At the end of a drone's right wing, two thin skins stop and a hollow lamp lens begins. One part has to join all three and carry the lamp's circuit board; 60 a year. Measure x from the craft's middle, y ahead of the wing's spar and z from the chord. The skins end at x 730 and the lens starts there. Inside, both have the same aerofoil: from y 23 to y -93, at most 14.3 mm above the chord and 4.5 mm below. The lens may be lapped by 5 mm. The board, 60 x 9 mm, faces outward with its middle at y -20, z 4.5. Its 2.5 mm lead comes along the wing at y -3. Only air loads and handling act here.

An aerofoil plug that reaches into both neighbours lines them up and gives each a surface to bond to. It lies 10 mm deep in the skins and 5 mm in the lens, with a 0.1 mm gap for adhesive. The outline is a free curve that tapers along the span, so the part is sintered in PA12, lying flat.

Loads are small, so most of the rib is hollow. A pocket from the inner side leaves an edge about 1.5 mm thick above and below, and a 2 mm wall at the outer end. The thin nose and tail stay solid.

The outer wall, at x 735, is the flat seat for the lamp board. It stands inside the lens, so the light leaves without a shadow from the skins. A 7.5 mm hole at y -3 passes the lead to the back of the board, with room for its soldered end.

CAD program (build123d, mm):

```python
"""Right tip rib. Joins the skins to the lens, and carries the lamp board."""

import math
from build123d import *

RIGHT, LEFT = SIDES = (1, -1)
GLUE = 0.1  # bond line
WING_ROOT = 172
WING_TIP = 730
WING_END = 765
ROOT_CHORD, TIP_CHORD = (-134, 98), (-93, 23)  # trailing and leading edge
WING_BACK, WING_BELLY, TRAILING_EDGE = 0.122, -0.037, 0.6  # heights, the first two as parts of the chord, the last in mm
RIB = 10
LAMP_Z = 4.5
LAMP_WIRE_Y = -3
LENS_LAP = 5


def rod(place, diameter, start, end):
    """A cylinder along the z axis of a place."""
    return Solid.make_cylinder(diameter / 2, end - start, Plane(place).offset(start))


ALONG_X = Rot(0, 90, 0)


def lines(*points):
    return [Edge.make_line(a, b) for a, b in zip(points, points[1:])]


def foil_point(span, rise, u):
    """A point of the wing's inner surface, u squared of the chord behind the leading edge; NACA four-digit thickness."""
    tail, nose = (a + (b - a) * (span - WING_ROOT) / (WING_TIP - WING_ROOT) for a, b in zip(ROOT_CHORD, TIP_CHORD))
    height = rise * (nose - tail) * (2.969 * u - 1.26 * u**2 - 3.516 * u**4 + 2.843 * u**6 - 1.036 * u**8)
    return Vector(span, nose - (nose - tail) * u * u, height + math.copysign(TRAILING_EDGE, rise) * u * u)


def foil(span, rise, grow=0):
    """The edges from leading to trailing edge, above or below the chord; grow lays them outward."""
    outward = lambda u: (foil_point(span, rise, u + 1e-4) - foil_point(span, rise, u - 1e-4)).cross(Vector(rise, 0, 0)).normalized()
    points = [foil_point(span, rise, k / 12) + outward(k / 12) * grow for k in range(13)]
    points[-1] -= Vector(0, 0.3 * grow, 0)
    return [Edge.make_spline(points, parameters=list(range(13))), Edge.make_line(points[-1], (span, foil_point(span, rise, 1).Y - grow - 0.1, 0))]


def wing_section(span, grow, thickness=1):
    return Wire(foil(span, WING_BACK * thickness, grow) + foil(span, WING_BELLY * thickness, grow))


def wing_slice(start, end, grow=0):
    return Solid.make_loft([wing_section(span, grow) for span in (start, end)], ruled=True)


def rib_pocket(start, end):
    """The room inside a rib's flange."""
    sections = []
    for span in (start, end):
        top, bottom = ([foil_point(span, rise, u) - Vector(0, 0, math.copysign(1.6, rise)) for u in (0.2, 0.3, 0.42, 0.55, 0.7, 0.86)] for rise in (WING_BACK, WING_BELLY))
        sections.append(Wire([Edge.make_spline(top), *lines(top[-1], bottom[-1]), Edge.make_spline(bottom[::-1]), *lines(bottom[0], top[0])]))
    return Solid.make_loft(sections, ruled=True)


side = RIGHT

with BuildPart() as rib:
    add(wing_slice(WING_TIP - RIB, WING_TIP + LENS_LAP, -GLUE))
    add(rib_pocket(WING_TIP - RIB - 1, WING_TIP + LENS_LAP - 2), mode=Mode.SUBTRACT)
    add(rod(Pos(0, LAMP_WIRE_Y, LAMP_Z) * ALONG_X, 7.5, WING_TIP, WING_END), mode=Mode.SUBTRACT)
    if side == LEFT:
        mirror(about=Plane.YZ, mode=Mode.REPLACE)

result = rib.part
```
